A vertical propeller in a pool robot lifts 65 litres of water a minute, and this part must turn that stream level and lead it out through the shell. Taking x from the robot's centre and z from the pool floor, the 47 mm propeller turns about x 39 with its blades between z 107 and 116, above a lid whose guard fins centre the part at z 105. The outlet is a window up to 104 mm wide, from z 112 to 136.6, in a wall that leans back 6° from x 94; a flap there swings on 2.4 mm pins, 86 mm over their ends, at x 87.1 and z 133.6. Two shell bosses for 2.9 mm screws end at (30, ±34), z 123.1. Children's fingers must not reach the blades (ISO 13857). Make 100,000 a year.

The part is a short barrel under a flat, flaring chamber. It is moulded in ABS with walls of about 2 mm, from 1.6 mm in the roof over the barrel to 3 mm in the round back at the ears: a core from below forms the barrel and a single slide from the outlet forms the passage.

The barrel's bore tapers slightly for the core and leaves 1.2 to 1.3 mm round the blade tips.

Three level vanes cross the passage, 5.8 mm apart. They turn the jet and leave slots of about 5 mm at most. Their outer ends stand at x 84, and the blade tips reach x 62.5, so a fingertip stopped there is 21.5 mm away; the standard asks 20 mm. The vanes are 1.2 mm thick at the outlet and thicken inward, as the slide's draft needs.

The flap's pins drop into 2.8 mm slots open to the front. The shell's wall beside the window then covers the pin ends, so no clip is needed. Two 2.6 mm ears take the screws.

The model, in CadQuery:

```python
"""Pump duct."""

import math
import cadquery as cq

SILL_X, SILL_Z, BROW_X, BROW_Z = 94, 110.5, 90.8, 141.3  # the wall that holds the outlet
WALL_LEAN = math.degrees(math.atan((SILL_X - BROW_X) / (BROW_Z - SILL_Z)))
SMALL_CLEAR = 3.3

HINGE_X = 87.1
HINGE_Z = 133.6
HINGE_D = 2.4
FLAP_BACK = 1.4
PUMP_X = 39
BARREL_R, BARREL_Z, DUCT_WALL, DUCT_PART_Z, DUCT_TOP_Z = 24.8, 105, 2, 120.5, 138.4
DUCT_EARS, DUCT_EAR_T = [(30, 34), (30, -34)], 2.6
VANES, VANE_Z, VANE_PITCH, VANE_T, VANE_END_X = 3, 119.6, 5.8, 1.2, 84  # slots of 5 at most, 21 from the blades: ISO 13857 for children


def pin(x, y, d, tip, root, draft):
    """An upright boss or hole, d across at the level of its tip and growing by the draft toward its root."""
    height = abs(root - tip)
    wide = d / 2 + height * math.tan(math.radians(draft))
    return cq.Workplane(obj=cq.Solid.makeCone(d / 2, wide, height, cq.Vector(x, y, tip), cq.Vector(0, 0, root - tip)))


def full(half):
    """A polygon from its half: (a, b) and their mirror images (-a, b)."""
    return [*half, *[(-a, b) for a, b in half[::-1]]]


def duct_body(depth=0):
    """The plenum's outside (depth 0) or its passage (depth 1): a half round over the barrel that flares to the outlet."""
    w, r = DUCT_WALL * depth, BARREL_R + DUCT_WALL
    back = [(r - w, 114 + w), (r + 0.8 - w, DUCT_PART_Z), (r - 0.4 - w, DUCT_TOP_Z - 0.6 - w)]
    mouth = [(45.5 - 1.4 * w, 111.6 + w), (52.5 - 1.3 * w, DUCT_PART_Z), (36.5 - 0.9 * w, DUCT_TOP_Z - w)]
    if depth:  # the slide that forms it draws out toward +X
        back = [(BARREL_R + 0.4, back[0][1]), *back[1:]]
    flare = (
        cq.Workplane("YZ", origin=(PUMP_X, 0, 0))
        .polyline(full(back)).close()
        .workplane(offset=SILL_X - 1.5 - PUMP_X)
        .polyline(full(mouth)).close()
        .loft()
    )
    if depth:  # the bore opens the half round
        return flare
    half_round = (
        cq.Workplane("YZ", origin=(PUMP_X, 0, 0))
        .polyline([(0, back[0][1]), *back, (0, back[2][1])]).close()
        .revolve(180, (0, 0, 0), (0, 1, 0))
    )
    return flare.union(half_round)


def duct_passage():
    """The way from the barrel to the mouth, in four storeys: the vanes between them turn the jet and keep fingers from the impeller."""
    root = VANE_T / 2 + (VANE_END_X - PUMP_X) * math.tan(math.radians(0.5))
    vane = (
        cq.Workplane("XZ", origin=(0, 0, VANE_Z))
        .polyline([(PUMP_X - 1, -root), (VANE_END_X, -VANE_T / 2), (VANE_END_X, VANE_T / 2), (PUMP_X - 1, root)]).close()
        .extrude(60, both=True)
    )
    passage = duct_body(1)
    for k in range(VANES):
        passage = passage.cut(vane.translate((0, 0, k * VANE_PITCH)))
    return passage


def pin_slots():
    return (
        cq.Workplane("XZ", origin=(HINGE_X + 20, 0, HINGE_Z))
        .slot2D(40 + HINGE_D + 0.4, HINGE_D + 0.4)
        .extrude(44, both=True)
    )


def make_duct():
    """The front one; the rear one is the same, turned half round"""
    barrel = pin(PUMP_X, 0, 2 * (BARREL_R + DUCT_WALL) - 0.4, BARREL_Z, 115, 1)
    bore = pin(PUMP_X, 0, 2 * BARREL_R - 0.8, DUCT_TOP_Z - DUCT_WALL - 0.2, BARREL_Z - 1, 0.8)
    ears = (
        cq.Workplane("XY", origin=(0, 0, DUCT_PART_Z))
        .pushPoints([(x, y - math.copysign(4.5, y)) for x, y in DUCT_EARS])
        .slot2D(9 + 8, 8, 90)
        .extrude(DUCT_EAR_T)
    )
    ear_holes = (
        cq.Workplane("XY", origin=(0, 0, 118))
        .pushPoints(DUCT_EARS)
        .circle(SMALL_CLEAR / 2)
        .extrude(7)
    )
    # everything in front of the leaning face that the flap closes on
    front = (
        cq.Workplane("XY")
        .box(30, 140, 100, centered=(False, True, True))
        .translate((FLAP_BACK, 0, 0))
        .rotate((0, 0, 0), (0, 1, 0), -WALL_LEAN)
        .translate((HINGE_X, 0, HINGE_Z))
    )
    return (
        duct_body()
        .union(barrel)
        .union(ears)
        .cut(duct_passage())
        .cut(bore)
        .cut(pin_slots())
        .cut(ear_holes)
        .cut(front)
    )


result = make_duct()
```
